The sampling needle of a bench analyser hangs from this arm, which stands out from a post over the tube. It also carries a plastic hood and a small lamp board. Datum: the centre of the post's top face, x forward, y across, z up.
- Post top: x -5 to 5, y ±23; two M4 screws go down into it at y ±6.
- Needle axis at x 72. Its PEEK union has a knurled body of 12.08 mm and a flange that rests at z = 10. It must not turn when a fitting is tightened.
- Hood screws, M3, from below at x 60 and 84.
- Lamp board on the plane x = 91; M3 screws at y ±7, z 5.
- A hand may lean on the needle's axis with 50 N; less than 0.2 mm of bending in the arm.
- Number: 400 a year.

Stiffness is the main demand, and a plain bar meets it. The arm is aluminium flat bar, 24 x 10 mm, sawn to 96 mm; drilling, reaming and tapping in a jig finish it.

From the post's front edge to the needle is 67 mm. With 50 N there, the bar bends by 50 x 67³ / (3 x 69,000 x 2,000) = 0.04 mm, at about 8 MPa. The two M4 screws sit 5 mm behind that edge and share 50 x 67 / 5 = 670 N.

The union presses into a reamed 12 mm hole. Its PEEK knurl is too soft to bite into aluminium; it is squeezed by 0.08 mm and holds by friction. A fitting tightened with about 0.5 N m asks for 500 / (0.2 x 6) = 420 N of squeeze, or 1.1 MPa over the hole's wall of 377 mm². A smooth, solid body would press with about 3,700 x 0.08 / 12 / (1 - 0.4) = 41 MPa, so a knurl that touches with only a tenth of its surface still doesn't turn. The hole leaves 6 mm of metal on each side, and 4.5 mm to the hood's threads in front and behind.

Those M3 threads run right through the bar. The board's two threads enter the end face at half thickness, 7 mm deep, and pass on either side of the front hood hole.

The part in build123d (millimetres):

```python
"""Probe arm. The brief's datum lies at (93, 0, 270) here; the axes point the same way."""

from build123d import *

TOP = (Align.CENTER, Align.CENTER, Align.MAX)
UP = (0, 0, 1)
DOWN = (0, 0, -1)
RIGHT = (1, 0, 0)
BACK = (0, 1, 0)
CUT = Mode.SUBTRACT
PITCH = {3: 0.5, 4: 0.7, 5: 0.5, 6.35: 0.907, 10: 0.75, 12: 1, 24: 1.5}  # M5, M10, M12 and M24 are fine; 6.35 is 1/4-28 UNF
CLEAR = {3: 3.4, 4: 4.5}


def at(way, *points):
    """Places for holes and for what goes in them; way points out of the hole."""
    return [Plane(point, z_dir=way).location for point in points]


HOOD_Z = (226, 270)
HOOD_WALL = 2.5
POST_X = (88, 98)
POST_TOP = HOOD_Z[1]
TUBE_X = 165
BEAM_T, BEAM_W, BEAM_END = 10, 24, 184  # the arm that carries probe, hood and status board
POST_MID = sum(POST_X) / 2
BEAM_SCREWS = at(UP, (POST_MID, -6, POST_TOP + BEAM_T), (POST_MID, 6, POST_TOP + BEAM_T))
HOOD_SCREWS = at(DOWN, *[(TUBE_X + x, 0, POST_TOP - HOOD_WALL) for x in (-12, 12)])
STATUS_BOARD = Plane((BEAM_END, 0, POST_TOP + BEAM_T / 2), x_dir=BACK, z_dir=RIGHT).location
STATUS_HOLES = [(-7, 0), (7, 0)]
UNION_D = 12
PROBE_UNION = Pos(TUBE_X, 0, POST_TOP + BEAM_T)


def drill(places, d, depth):
    with Locations(*places):
        Cylinder(d / 2, depth, align=TOP, mode=CUT)


def tap(places, d, depth):
    """A blind thread, with room for the tap below it."""
    drill(places, d, depth)
    drill(places, d - PITCH[d], depth + 3 * PITCH[d])


def block(x0, x1, y0, y1, z0, z1, mode=Mode.ADD):
    with Locations((x0, y0, z0)):
        Box(x1 - x0, y1 - y0, z1 - z0, align=Align.MIN, mode=mode)


with BuildPart() as arm:
    block(POST_X[0], BEAM_END, -BEAM_W / 2, BEAM_W / 2, POST_TOP, POST_TOP + BEAM_T)
    drill(BEAM_SCREWS, CLEAR[4], BEAM_T)
    drill(HOOD_SCREWS, 3, HOOD_WALL + BEAM_T)
    drill([PROBE_UNION], UNION_D, BEAM_T)
    tap([STATUS_BOARD * Pos(*hole) for hole in STATUS_HOLES], 3, 7)

result = arm.part
```
